- Job: shows temperature or humidity on a small scale of a wall instrument's dial. It is turned by a weak wound spiral, so it must be light.
- Hub: a 3 mm seat under a 4.2 mm head, on the scale's centre. The pointer is fixed to it for good, with its back 2.0 mm in front of the dial.
- Scale: 270 degrees, with ticks from 17.5 to 20.5 mm from the centre, every 2.7 to 3 degrees and 0.3 to 0.45 mm wide. The reading must be clear to one tick.
- Above it, the large pressure pointer sweeps 5.3 mm in front of the dial and must never be touched.
- It should look bright against a blue face, indoors, for ten years.
- Quantity: two per instrument, 100,000 a year.

A weak spiral turns it, so weight decides: aluminium 5052, only 0.3 mm thick. The blade weighs about 0.01 g, and I add no counterweight.

It reaches 18 mm, half a millimetre over the inner ends of the ticks, so the eye carries the line straight on. The blade narrows from 0.9 mm at the root to 0.6 mm at the tip. That is two thicknesses, which a stamping die can still cut cleanly. Ticks lie 0.85 to 0.94 mm apart at that radius, so the tip covers less than one division. Its corners are rounded by 0.2 mm.

Round the 3 mm hole lies an eye 6 mm across, wider than the hub's 4.2 mm head, so the hub can be staked on a full ring of metal. After stamping it is tumbled to take off the burr, and anodised to stay bright.

The model, in FreeCAD:

```python
"""Small pointer."""

import FreeCAD as App
import Part
from FreeCAD import Vector

HAND_T = 0.3
SMALL_HAND_L = 18
EYE_D = 6
SEAT_D = 3


def needle(length, root, tip, eye, hole):
    outline = Part.makePolygon([
        Vector(root / 2, 0, 0),
        Vector(tip / 2, length, 0),
        Vector(-tip / 2, length, 0),
        Vector(-root / 2, 0, 0),
        Vector(root / 2, 0, 0),
    ])
    blade = Part.Face(outline).extrude(Vector(0, 0, HAND_T))
    tip_edges = [
        e for e in blade.Edges
        if all(abs(v.Y - length) < 1e-6 for v in e.Vertexes)
        and abs(e.Vertexes[0].Z - e.Vertexes[-1].Z) > 1e-6
    ]
    blade = blade.makeFillet(0.2, tip_edges)
    disc = Part.makeCylinder(eye / 2, HAND_T)
    seat = Part.makeCylinder(hole / 2, HAND_T)
    return blade.fuse(disc).cut(seat).removeSplitter()


pointer = needle(SMALL_HAND_L, 0.9, 0.6, EYE_D, SEAT_D)

result = pointer
Part.show(result)
```
